Fingers, sometimes in gloves, turn this knob a quarter turn to free a battery hatch, in all weathers; 80 are needed a year. Measure from the outer face of the pawl that it turns, outward positive. The pawl is 3 mm thick, with a hole 12.2 mm round cut to 9.2 mm across two flats. Behind it come a block and a wall, 13.5 mm together, with a bore of 8.4 mm. Then follow a 1.6 mm washer, a wave washer working at 0.8 mm, and an M8 lock nut 9.2 mm high. Outward, nothing may pass +17.5 mm, where the tyres' line lies. The pawl holds the hatch with 17 N, and the wave washer's friction keeps it where it is set.

Knob and spindle are one piece, so nothing can work loose between hand and pawl. It is turned from stainless 303, which cuts freely and needs no coating in the rain.

The head is 27 mm across and 7 mm thick, on a 16 mm neck 9 mm long, so fingers get behind it. It ends at +16, inside the tyre line. A shallow dish marks its face.

The shoulder at 0 bears on the pawl. Behind it a 12 mm seat has two milled flats, 9 mm apart, which drive the pawl. The seat is 2.8 mm long, less than the pawl's 3, so the wave washer presses the pawl and never the seat against the block.

The 8 mm spindle ends at -30. Pawl, block, wall, washers and nut add up to 28.1 mm, so the nut's locking ring is fully engaged. The last 14 mm are threaded M8.

The part in CadQuery (millimetres):

```python
"""Latch knob."""

import cadquery as cq

SIDES = (-1, 1)
KNOB_D, KNOB_T, KNOB_NECK, KNOB_NECK_L, KNOB_DISH = 27, 7, 16, 9, (10, 2)
KNOB_SEAT = 12
KNOB_FLATS = 9
KNOB_SEAT_L = 2.8
SPINDLE_D = 8
SPINDLE_L = 30


def knob_section():
    """(r, z) from the spindle's tip to the head's face; z = 0 bears on the pawl."""
    spindle, seat, neck, head, top = SPINDLE_D / 2, KNOB_SEAT / 2, KNOB_NECK / 2, KNOB_D / 2, KNOB_NECK_L + KNOB_T
    return [(spindle - 0.8, -SPINDLE_L), (spindle, 0.8 - SPINDLE_L), (spindle, -KNOB_SEAT_L), (seat, -KNOB_SEAT_L), (seat, 0), (neck, 0), (neck, KNOB_NECK_L - 2),
            (neck + 2, KNOB_NECK_L), (head - 1, KNOB_NECK_L), (head, KNOB_NECK_L + 1), (head, top - 2), (head - 2, top)]


flats = (
    cq.Workplane("XY")
    .pushPoints([(0, side * (KNOB_FLATS / 2 + KNOB_SEAT) / 2) for side in SIDES])
    .rect(KNOB_SEAT, KNOB_SEAT - KNOB_FLATS / 2)
    .extrude(-KNOB_SEAT_L)
)

knob = (
    cq.Workplane("XZ")
    .polyline([(0, -SPINDLE_L), *knob_section(), (0, KNOB_NECK_L + KNOB_T)])
    .close()
    .revolve(360, (0, 0), (0, 1))
    .cut(flats)
    .faces(">Z")
    .workplane(origin=(0, 0, 0))
    .hole(*KNOB_DISH)
)

result = knob
```
